Bracket for a swinging beaker shelf, 200 a year. x runs out from the cabinet's face, y along it from the front edge, z up from the bench.

The shelf is 7 thick, z 143 to 150, and turns about x 24, y 16 on a 6 mm pivot with an M4 end below and a 12.05 mm shoulder above, which presses the washer at z 150.7. Its boss has 10 mm radius, and its front edge is at y 6. A 12 mm bush flange, 1 thick, lies below it; a 12 mm spring washer, 0.7 thick when pressed with 50 N, lies above. Shut, its inner edge lies along x 38. A hook reaches behind that edge, from y 53 to a nose of radius 2 at x 28, y 63. An M6 × 14 spring plunger along y must press its ball, centred at x 30.2, y 66.1, on that nose. The shelf must stop shut and at about 105° forward.

The beaker passes down at x 70.5, y 42, until its rim, of 32 mm radius, is at z 157, clear of the electrodes; at z 150 its radius is then 31.2 mm. Supports start at z 166. Load: 3 N there. Acid drips.

Pivot, latch and both stops must agree, so I mill them in one block of 6061 and powder coat it.

The front is a fork with jaws at z 135 to 142 and 150.7 to 158. That leaves room for flange, shelf and pressed washer. The pivot screws into an M4 thread below. Above, a 12.1 mm bore lets the washer drop in after the shelf, and guides the pivot's shoulder. A coat of 0.06 mm a side would close it below 12 mm, so this bore, all threads and the seat of flange and pivot on the lower jaw are masked. The powder doesn't guard these spots from acid, so the block is chromated before it is coated. That only slows the acid: drips at the pivot must be rinsed off.

The fork's floor is at x 11, 13 mm from the axis, so the boss clears it by 3. Its front corner meets the shelf's front edge at 2 × atan(13/10) = 105°. Shut, the shelf lies flat against the face at x 38, which passes the beaker at z 150 by 70.5 − 31.2 − 38 = 1.3 mm; lowered further by hand, the rim passes by only 0.5 mm and may brush it.

Behind that face a wing 10 mm high has a notch for the hook, from y 49 to 66, and 14 mm of M6 thread for the plunger. Two M4 screws enter from inside the cabinet, and a leg takes an M3 at z 128.

CAD program (CadQuery, mm):

```python
"""Shelf bracket."""

import math
import cadquery as cq


def polar(radius, angle, centre=(0, 0)):
    return centre[0] + radius * math.cos(math.radians(angle)), centre[1] + radius * math.sin(math.radians(angle))


PITCH = {3: 0.5, 4: 0.7, 5: 0.8, 6: 1, 8: 1.25}
CLEAR = {3: 3.4, 4: 4.5}
EDGE_THREAD = 10
SHELF, SHELF_Z, SHELF_T = (38, 116, 6, 80), 143, 7
SHELF_TOP = SHELF_Z + SHELF_T
PIVOT = (24, 16)
PIVOT_BORE = 12.1
PIVOT_FLANGE = (12, 1)
WASHER_GAP = 0.7
JAW_Z, JAW_END, LEG_T, LEG_Y, LEG_Z, WING_Z = (135, 158), 34, 6, 12, 122, 140
FORK_Z, FORK_FLOOR = (SHELF_Z - PIVOT_FLANGE[1], SHELF_TOP + WASHER_GAP), 11  # the floor's edge stops the open shelf, whose hook then stands 7 clear of the beaker's rim
LATCH_NOSE = (28, 63)
LATCH_R = 2
LATCH_NOTCH = (25, 49, 66)
DETENT_D = 6
DETENT_BALL = 3.5
DETENT_ANGLE = 55
BALL_AT = (*polar(LATCH_R + DETENT_BALL / 2, DETENT_ANGLE, LATCH_NOSE), (WING_Z + SHELF_TOP) / 2)
LEG_SCREW = (19, 128)
BRACKET_SCREWS = [(20, 154), (68, (WING_Z + SHELF_TOP) / 2)]


def block(x0, x1, y0, y1, z0, z1):
    return cq.Workplane("XY", origin=(x0, y0, z0)).box(x1 - x0, y1 - y0, z1 - z0, centered=False)


def tap(points, size, depth):
    """Blind threads, drilled three pitches deeper."""
    side = cq.Workplane("YZ").pushPoints(points)
    thread = side.circle(size / 2).extrude(depth)
    drill = (
        cq.Workplane("YZ")
        .pushPoints(points)
        .circle(round(size - PITCH[size], 1) / 2)
        .extrude(depth + 3 * PITCH[size])
    )
    return thread.union(drill)


def fork_slot():
    """The room for the bush's flange, the shelf and the friction washer, by y and z."""
    return (
        cq.Workplane("YZ", origin=(FORK_FLOOR, 0, FORK_Z[0]))
        .rect(JAW_END - 2, FORK_Z[1] - FORK_Z[0], centered=False)
        .extrude(reach)
        .edges("|X")
        .fillet(3.2)
    )


reach, front, rear = SHELF[0], SHELF[2], SHELF[3]
bracket = (
    cq.Workplane("YZ")
    .polyline([
        (front, JAW_Z[0]),
        (JAW_END, JAW_Z[0]),
        (JAW_END, WING_Z),
        (rear, WING_Z),
        (rear, SHELF_TOP),
        (JAW_END, SHELF_TOP),
        (JAW_END, JAW_Z[1]),
        (front, JAW_Z[1]),
    ])
    .close()
    .extrude(reach)
    .edges("|X")
    .edges(cq.selectors.BoxSelector((-1, JAW_END - 0.1, WING_Z - 0.1), (reach + 1, JAW_END + 0.1, SHELF_TOP + 0.1)))
    .fillet(4.5)
    .union(block(0, LEG_T, LEG_Y, JAW_END, LEG_Z, JAW_Z[0]))
    .cut(block(0, LEG_T, 0, LEG_Y, *JAW_Z))
    .cut(fork_slot())
    .cut(block(LATCH_NOTCH[0], reach, *LATCH_NOTCH[1:], WING_Z, SHELF_TOP))
)

pivot_bore = cq.Workplane("XY", origin=(*PIVOT, SHELF_TOP)).circle(PIVOT_BORE / 2).extrude(JAW_Z[1] - SHELF_TOP)
bracket = bracket.cut(pivot_bore).faces(">Z").edges("%CIRCLE").chamfer(0.3)

pivot_screw = cq.Workplane("XY", origin=(*PIVOT, JAW_Z[0])).circle(4 / 2).extrude(10, both=True)  # M4
detent_hole = (
    cq.Workplane("XZ", origin=(BALL_AT[0], rear, BALL_AT[2]))
    .circle(DETENT_D / 2)
    .extrude(rear - LATCH_NOTCH[2])  # M6
)
leg_hole = cq.Workplane("YZ").center(*LEG_SCREW).circle(CLEAR[3] / 2).extrude(LEG_T)
bracket = (
    bracket.cut(pivot_screw)
    .cut(detent_hole)
    .cut(leg_hole)
    .cut(tap(BRACKET_SCREWS, 4, EDGE_THREAD))
)

result = bracket
```
